A ball screw raises and lowers the cutting head of a stone saw; its nut stands still in this housing on the carriage. The carriage plate's face is upright and 42 mm from the screw's axis. On the far side the moving slide passes 48 mm from the axis, and guide supports leave 102 mm of width, centred on the screw. The nut has a 50 mm body reaching 78 mm below an 80 mm flange, with six M8 screws on a 65 mm circle at 0, ±45, 180 and ±135 degrees from the line parallel to the plate. Axial force is 8600 N rated, 15,000 N peak, either way. Spray is mostly kept off. Sixty a year.

The peak force acts 42 mm from the plate and tries to tip the housing: 15,000 × 42 = 630 N m. A block 70 mm high spreads that. Its four M10 screws sit 18 and 52 mm up, so the far pair sees about 5400 N each, well within an M10.

The block is 100 × 75 × 70 mm, milled from bright S235 bar. The width leaves 1 mm to each guide support. The depth leaves 8 mm of wall beyond the bore and 15 mm to the slide.

The 50 mm bore runs right through, with a 1 mm lead-in under the flange, and the nut's six threads are 16 mm deep. Two 10 mm dowels at mid-height fix the housing on the plate, so the screw's alignment survives removal. They stand 20 mm either side of the axis and 12 mm deep, which keeps them clear of the bore. Zinc plating stops rust; the fits are masked.

The part in FreeCAD (millimetres):

```python
"""Nut housing."""

import math
import FreeCAD as App
import Part
from FreeCAD import Vector

Y, Z = Vector(0, 1, 0), Vector(0, 0, 1)


def both(size):
    return -size, size


def polar(radius, angle):
    return radius * math.cos(math.radians(angle)), radius * math.sin(math.radians(angle))


PITCH = {3: 0.5, 4: 0.7, 5: 0.8, 6: 1, 8: 1.25, 10: 1.5, 12: 1.75, 16: 2, 24: 3}
PLATE = 20
PAD = 10
LEAD_IN = 1
DOWEL = 10
DOWEL_SEAT = 12
RAIL_30_HEIGHT = 45
RAIL_25_HEIGHT = 40
CARRIAGE_BACK = -PAD - RAIL_30_HEIGHT
CARRIAGE_FRONT = CARRIAGE_BACK - PLATE
RISER_Z = 50
SLIDE_BACK = CARRIAGE_FRONT - RISER_Z - RAIL_25_HEIGHT
SCREW_HEIGHT = 48
SCREW_Y = SLIDE_BACK + SCREW_HEIGHT
NUT_D = 50
NUT_SCREWS = [polar(32.5, a) for a in (-45, 0, 45, 135, 180, 225)]
NUT_BLOCK = Vector(100, 75, 70)
NUT_BLOCK_SCREWS = [(x, z) for x in both(38) for z in (18, 52)]
NUT_BLOCK_BACK = CARRIAGE_FRONT - SCREW_Y
NUT_BLOCK_DOWELS = [(x, NUT_BLOCK.z / 2) for x in both(20)]


def at_z(points, z):
    return [(x, y, z) for x, y in points]


def holes(shape, points, d, depth, normal=Z):
    for p in points:
        shape = shape.cut(Part.makeCylinder(d / 2, depth, Vector(*p), normal * -1))
    return shape


def blind_threads(shape, points, d, depth, normal=Z):
    shape = holes(shape, points, d, depth, normal)
    return holes(shape, points, round(d - PITCH[d], 1), depth + 3 * PITCH[d], normal)


def seat(shape, d, top, depth):
    """A bore on the z axis with its lead-in."""
    shape = holes(shape, [(0, 0, top)], d, depth)
    return shape.cut(Part.makeCone(d / 2, d / 2 + LEAD_IN, LEAD_IN, Vector(0, 0, top - LEAD_IN)))


housing = Part.makeBox(NUT_BLOCK.x, NUT_BLOCK.y, NUT_BLOCK.z,
                       Vector(-NUT_BLOCK.x / 2, NUT_BLOCK_BACK - NUT_BLOCK.y, 0))
housing = seat(housing, NUT_D, NUT_BLOCK.z, NUT_BLOCK.z)
housing = blind_threads(housing, at_z(NUT_SCREWS, NUT_BLOCK.z), 8, 16)
housing = blind_threads(housing, [(x, NUT_BLOCK_BACK, z) for x, z in NUT_BLOCK_SCREWS], 10, 19, Y)
housing = holes(housing, [(x, NUT_BLOCK_BACK, z) for x, z in NUT_BLOCK_DOWELS], DOWEL, DOWEL_SEAT, Y)

result = housing
Part.show(result)
```
